A 4.6 kg battery slides into a steel tunnel under a delivery robot, and something has to stop it at the front end. That is this part; 3,000 a year.

Measure from the pack's front face and the tunnel's floor. The pack has a foam pad there, 70 mm wide and 20 mm high, centred 39 mm above the floor. The pad is 10 mm thick and should be squeezed to 8.5 mm. The tunnel is 124 mm wide and 67 mm high, and its 3 mm floor runs on for 38 mm ahead of the pack. The floor has two 4.5 mm holes, 26.5 mm ahead of the pack and 30 mm either side of centre. They can be reached only from below once the tunnel hangs in place.

Count on a 2 g knock, so 90 N through the pad. Carpet dust and some damp get in.

An angle does this job: a wall for the pad and a foot on the floor. I cut it from 2 mm S235, bend it once and zinc plate it against damp.

The wall stands 8.5 mm from the pack, which sets the pad's squeeze. It is 90 mm wide and 52 mm high, so the whole pad bears on it. The knock's 90 N acts about 35 mm above the bend. On a section of 90 × 2² / 6 = 60 mm³ that gives 52 MPa, far below the steel's 235 MPa.

The foot points away from the pack. Turned the other way it would reach under the pack and lift its front end. It is 28 mm long and ends 1.5 mm short of the tunnel floor's edge.

Since only the underside can be reached, the foot has two 5.4 mm holes for pressed-in M4 nuts. The screws then go in from below, and nobody has to hold a nut inside.

The part in build123d (millimetres):

```python
"""Battery retainer.

y runs forward from the wall's face, which stands 8.5 mm ahead of the pack; z runs up from the tunnel's floor.
PAN_Z (the tunnel's underside) and PAD_Z (the pad's middle) are heights above the ground.
"""

import math
from build123d import *

PLATE_T = 2
PAN_Z = 25
PAD = (70, 20, 10)
PAD_Z = 67
RETAINER_SCREWS = [(-30, 18), (30, 18)]
CLINCH = {3: (4.2, 6.3, 1.5), 4: (5.4, 7.9, 2)}  # clinch nuts: hole, body, height


def across(axis, level):
    """The sketch plane across an axis: (y, z) for X, (x, z) for Y, (x, y) for Z."""
    return {"X": Plane.YZ.offset(level), "Y": Plane.XZ.offset(-level), "Z": Plane.XY.offset(level)}[axis]


def prism(axis, corners, start, end, draft=0):
    """An outline of corners (u, v, radius) extruded along an axis; with draft it narrows toward the end."""
    points = [p[:2] for p in corners]
    if sum(a[0] * b[1] - a[1] * b[0] for a, b in zip(points, points[1:] + points[:1])) < 0:
        points.reverse()
    with BuildPart() as solid:
        with BuildSketch(across(axis, start)) as outline:
            Polygon(*points, align=None)
            for u, v, r in (p for p in corners if len(p) > 2 and p[2]):
                fillet(outline.vertices().sort_by_distance((u, v, 0))[0], r)
        extrude(amount=(end - start) * (-1 if axis == "Y" else 1), taper=draft)
    return solid.part


def rods(axis, centres, d, start, end, draft=0):
    """Round bosses or holes along an axis; with draft they narrow toward the end."""
    way = Vector(*(float(axis == a) for a in "XYZ")) * math.copysign(1, end - start)
    length = abs(end - start)
    planes = [Plane(across(axis, start).from_local_coords(c), z_dir=way) for c in centres]
    if draft:
        return [Solid.make_cone(d / 2, d / 2 - length * math.tan(math.radians(draft)), length, p) for p in planes]
    return [Solid.make_cylinder(d / 2, length, p) for p in planes]


def bent(axis, path, t, start, end):
    """Bent sheet: the path is one face, the metal lies to its left, and each bend has an inside radius of t."""
    points = [Vector(*p) for p in path]
    ways = [(b - a).normalized() for a, b in zip(points, points[1:])]
    near, far = [], []
    for p, a, b in zip(points, ways[:1] + ways, ways + ways[-1:]):
        turn = a.cross(b).Z
        q = p + Vector(-a.Y - b.Y, a.X + b.X) * (t / (1 + a.dot(b)))
        radii = (0, 0) if abs(turn) < 1e-9 else (2 * t, t) if turn > 0 else (t, 2 * t)
        near.append((p.X, p.Y, radii[0]))
        far.append((q.X, q.Y, radii[1]))
    return prism(axis, near + far[::-1], start, end)


def cut(*tools):
    for tool in tools:
        add(tool, mode=Mode.SUBTRACT)


with BuildPart() as retainer:
    add(bent("X", [(0, PAD_Z + PAD[1] / 2 - PAN_Z), (0, 0), (28, 0)], PLATE_T, -45, 45))
    cut(rods("Z", RETAINER_SCREWS, CLINCH[4][0], 0, PLATE_T))

result = retainer.part
```
